The inside face of a delivery robot's bay door is a panel that covers the door's ribs and gives the bay's soft rubber seal something flat to close on. From the door's centre, the outer skin offers six bosses for 3.5 mm screws, at ±115 across and ±50 up, and at 0 across and ±90.5 up. The seal's lip is 308 mm wide and 252.6 mm high, and pushes back with only about 2 N. The door is 255 mm high, and the outer hinge screws' heads begin 160.7 mm from the centre. Guests see this face, and staff wipe it clean of food. Volume is 4,000 a year.

Flatness and a wipeable surface are all that this face needs, so it is cut from 3 mm grey ABS sheet. A mould would add cost and risk sink or warp just where the seal touches.

The seal sets the smallest size and the door the largest. At 316 × 253 mm the panel covers the lip on all sides, stays 1 mm inside the door's top and bottom edges, and clears the outer hinge screws' heads by 2.7 mm. In height the cover over the lip is only 0.2 mm a side, so the panel has to be centred with care.

Six plain 3.8 mm holes take the tapping screws with a little play for the bosses' scatter. The holes are symmetrical both ways, so the panel fits either way up. The corners have a 10 mm radius.

CAD program (FreeCAD, mm):

```python
"""Door panel."""

import FreeCAD as App
import Part
from FreeCAD import Vector

SIDES = (1, -1)
WALL = 3
DOOR_H = 255
PAD_Z = 104.5
ARM_ROW = 14
ARM_Z = PAD_Z - ARM_ROW
PANEL_SCREWS = [(y, s * z) for y, z in ((-115, 50), (0, ARM_Z), (115, 50)) for s in SIDES]


panel = Part.makeBox(WALL, 2 * 158, DOOR_H - 2, Vector(0, -158, 1 - DOOR_H / 2))
corners = [e for e in panel.Edges if abs(e.Length - WALL) < 1e-6]
panel = panel.makeFillet(10, corners)

bores = [Part.makeCylinder(3.8 / 2, WALL + 2, Vector(-1, y, z), Vector(1, 0, 0)) for y, z in PANEL_SCREWS]
panel = panel.cut(bores)

result = panel
Part.show(result)
```
